Cover one end of a hollow pivot shaft and take the head of the screw that ties it to a cover at the other end.
- The shaft is flush with the jaw's outer face, which is the datum. Its bore is 5.2 mm.
- Screw: countersunk, 2.5 x 20 mm over all, head 5 mm with a 90° cone under a 0.2 mm rim. The plastic it bites into starts 11.7 mm below the datum, and at least 6 mm of thread must engage. The head may not stand out.
- A hole in the jaw, 2.2 mm across and 2 mm deep, lies 6.8 mm from the axis; the cover must not turn with the screw.
- The jaw's round end is 17.5 mm across and must be hidden. A neighbouring cover has its centre 19.5 mm away.
- Tools may have no side cores. Yearly need: 6,000.

Thread engagement settles the thickness. With its head flush, the screw reaches 20 mm less the cover's thickness below the datum, so the cover may be at most 2.3 mm thick. At 1.8 mm, 6.5 mm of thread engages.

The disc is 18 mm across. It hides the jaw's end and stays 1.5 mm from its neighbour. Acetal, moulded, takes the clamping of a small screw and needs no paint.

The countersink opens to 5.4 mm at the face, so the 5 mm head sits flush with a little room round it. It narrows at 90° to a 2.7 mm clearance hole.

On the back, a 5.1 mm pilot, 2 mm long, centres the cover in the shaft. A 2 mm peg, 1.5 mm long, drops into the jaw's hole and takes the torque as the screw goes in. Pilot, peg and countersink all lie along one direction, so the tool simply opens.

The model, in build123d:

```python
"""Screwed cap."""

from build123d import *

EDGE, FINE_EDGE = 0.3, 0.2  # lead-ins and broken edges
DRAFT = 0.5  # degrees, on the pilot's wall
CAP_D, CAP_T, CAP_R = 18, 1.8, 0.5
PEG_AT = 6.8
PEG_D = 2
PEG_L = 1.5
STEM_D = 5.1
PILOT_L = 2
CAP_SCREW_HEAD = 5
CAP_SCREW_RIM = 0.2
CAP_RECESS_D = 5.4
CAP_SCREW_CLEAR = 2.7
ON_BASE = (Align.CENTER, Align.CENTER, Align.MIN)
HANGING = (Align.CENTER, Align.CENTER, Align.MAX)


def turned(outline):
    """A section through the axis Z from (diameter, z) corners."""
    with BuildSketch(Plane.XZ) as section:
        Polygon(*[(d / 2, z) for d, z in outline], align=None)
    return section.sketch


def cap_blank(stem_l):
    """A disc on z = 0; below it a stem that enters the pivot shaft, and a peg that enters the jaw."""
    with BuildPart() as cap:
        Cylinder(CAP_D / 2, CAP_T, align=ON_BASE)
        fillet(cap.edges().group_by(Axis.Z)[-1], CAP_R)
        with BuildSketch():
            Circle(STEM_D / 2)
        extrude(amount=-stem_l, taper=DRAFT)
        chamfer(cap.edges().group_by(Axis.Z)[0], EDGE)
        with Locations((PEG_AT, 0)):
            Cylinder(PEG_D / 2, PEG_L, align=HANGING)
        chamfer(cap.edges().group_by(Axis.Z)[2], FINE_EDGE)
    return cap.part


blank, seat = cap_blank(PILOT_L), CAP_T - CAP_SCREW_RIM - (CAP_SCREW_HEAD - CAP_SCREW_CLEAR) / 2
with BuildPart() as cap:
    add(blank)
    revolve(turned([(0, CAP_T), (CAP_RECESS_D, CAP_T), (CAP_SCREW_CLEAR, seat), (CAP_SCREW_CLEAR, -PILOT_L), (0, -PILOT_L)]),
            Axis.Z, mode=Mode.SUBTRACT)

result = cap.part
```
